- Carries the outer bearing of a horizontal drive shaft above a frame beam.
- Datum: the shaft's axis. The upright stands on a steel sole, 38 mm wide, whose top is 92 mm below the axis and reaches from 38 mm ahead of it to 88 mm behind.
- Bearing: an oval flanged unit with two M14 bolts, level with the axis and 144 mm apart. Its ring runs 25 mm outboard of the upright's middle.
- The shaft, a 27 mm hexagon, is lowered in from above before the bearing goes on.
- A speed sensor, M12 × 1, looks outboard 72 mm straight below the axis.
- A U-bolt of 10 mm wire lies across the beam, 44 to 54 mm ahead of the axis, with its top 82 mm below it. It is fitted after the upright, and comes in from the front 35 mm higher than it ends.
- Load: up to 5.5 kN from a chain, down and to the rear, 19 degrees from the vertical.
- Outdoors; 6 a year.

The chain's pull leans backward, so by the time it reaches the sole it has moved 92 × tan 19° = 32 mm to the rear. I set the foot from 35 mm ahead to 85 mm behind, with its middle at 25 mm. The pull then passes close to the middle of the weld and hardly tips the plate along the beam.

Sideways the bearing's 25 mm offset does bend it: 5.2 kN × 25 mm = 130 N m. At the sensor's hole about 111 mm of 8 mm plate remains, which gives some 110 MPa, and direct load adds 6 MPa. That is half the yield of S235.

A 56 mm notch, open at the top, lets the shaft drop in. The plate widens to 190 mm for the bearing's bolts. In front it does so only from 48 mm above the sole, so that the U-bolt passes under it with 6 mm to spare. Laser cutting gives the outline, notch and bolt holes, and the sensor's thread is drilled and tapped afterwards.

The model, in CadQuery:

```python
"""Bearing upright, about the shaft's axis, which is z: x points to the rear, y up, and z = 0 is the plate's middle."""

import cadquery as cq

CLEARANCE = 1600  # height of the beam's top, from the same ground as SHAFT_Z
PLATE = 8  # thickness of the upright, and of the sole under it
WINDOW_R = 72
SHAFT_Z = 1700
UPRIGHT_FOOT = (-35, 85)
UPRIGHT_HALF = 95
UPRIGHT_NOTCH = 56
UPRIGHT_TOP = 30
UNIT_BOLTS = 144
SENSOR_D = 12
CLEAR = {3: 3.4, 5: 5.5, 6: 6.6, 8: 9, 10: 11, 12: 13.5, 14: 15.5, 16: 17.5}

low = CLEARANCE + PLATE - SHAFT_Z
upright = (
    cq.Workplane("XY")
    .polyline([(UPRIGHT_FOOT[0], low), (UPRIGHT_FOOT[1], low), (UPRIGHT_HALF, -UPRIGHT_TOP), (UPRIGHT_HALF, UPRIGHT_TOP),
               (-UPRIGHT_HALF, UPRIGHT_TOP), (-UPRIGHT_HALF, -UPRIGHT_TOP), (UPRIGHT_FOOT[0], low + 48)])
    .close()
    .extrude(PLATE / 2, both=True)
    .edges("|Z").edges(">Y").fillet(12)
    .faces(">Z").workplane(origin=(0, 0, 0))
    .pushPoints([(0, UPRIGHT_TOP)])
    .slot2D(2 * UPRIGHT_TOP + UPRIGHT_NOTCH, UPRIGHT_NOTCH, 90)
    .cutThruAll()
    .faces(">Z").workplane(origin=(0, 0, 0))
    .pushPoints([(-UNIT_BOLTS / 2, 0), (UNIT_BOLTS / 2, 0)])
    .hole(CLEAR[14])
    .faces(">Z").workplane(origin=(0, 0, 0))
    .pushPoints([(0, -WINDOW_R)])
    .hole(SENSOR_D)  # M12 x 1
)

result = upright
```
